The roof of a hospital delivery robot is a thin ABS shell with no screws to be seen from above. This part joins its underside to a flat aluminium plate 55.5 mm below, 1.5 mm thick, with an 8 mm hole on the part's axis. Under the screw's head a washer, 16 mm across and 1.2 mm thick, spans this hole. The plate can be reached only from underneath, and the roof must come off and go on again many times in service. A hand leaning on the roof may put 150 N straight down on one of the four places. Robots are built at 200 a year, so the need is 800.

The part is a column glued to the roof above and screwed from below. ABS bonds well to an ABS shell. 800 small, equal pieces a year justify a mould.

The length is 55.4 mm, which leaves 0.1 mm for the glue. A flange 26 mm across and 2.5 mm thick spreads the load on the roof. The lower end is 11 mm across, wider than the 8 mm hole, so it stands on the plate.

Repeated screwing would wear a thread in plastic, so that end takes a heat-set M4 insert, in a hole 8 mm deep that narrows from 5.0 to 4.85 mm. Above it a core widens from 7.2 to 8.9 mm toward the flange. This keeps the wall near 2 mm and lets the core draw out; the outside has about 1° of draft as well. At the thinnest section, 150 N on 59 mm² is 2.5 MPa.

The insert, 5 mm across and 6 mm long, is narrower than the plate's hole, so the screw pulls it downward and only the plastic round it holds it. The screw must therefore be tightened to no more than 0.3 N m. That pulls with about 0.3 / (0.2 × 0.004) = 375 N, or 4 MPa of shear on 94 mm²; the 3 N m usual for M4 in steel would give ten times as much and tear the insert out.

This grip needs plastic melted into the insert's knurl. As drawn, the hole is 5.0 mm wide at its mouth and still 4.89 mm at the insert's upper end, so hardly any melts and the insert would turn or pull out. The hole must narrow from 4.7 to 4.55 mm instead, which leaves 0.3 to 0.4 mm to melt.

The part in CadQuery (millimetres):

```python
"""Roof boss."""

import math
import cadquery as cq

BOND = 0.1  # bond line of glue or transfer tape
WALL = 3  # the roof's shell, thermoformed ABS
DRAFT = math.tan(math.radians(1))
ROOF_TOP = 1320
FRAME_TOP = 1260
BOSS_D = 26
SKIN_T = 1.5
TOP_PLATE_Z = FRAME_TOP + SKIN_T


def boss_core(length):
    """A boss's hollow, (radius, z): the insert's hole, then a drafted core."""
    return [(2.5, 0), (2.425, 8), (3.6, 8), (3.6 + (length - 8) * DRAFT, length)]


length = ROOF_TOP - WALL - BOND - TOP_PLATE_Z

result = (
    cq.Workplane("XZ")
    .polyline(
        [(5.5, 0), (5.5 + length * DRAFT, length - 2.5), (BOSS_D / 2, length - 2.5), (BOSS_D / 2, length)]
        + boss_core(length)[::-1]
    )
    .close()
    .revolve(360, (0, 0), (0, 1))
    # the corner between the stem and the underside of the head
    .edges("%CIRCLE")
    .edges(cq.selectors.RadiusNthSelector(-2))
    .fillet(1.5)
)
```
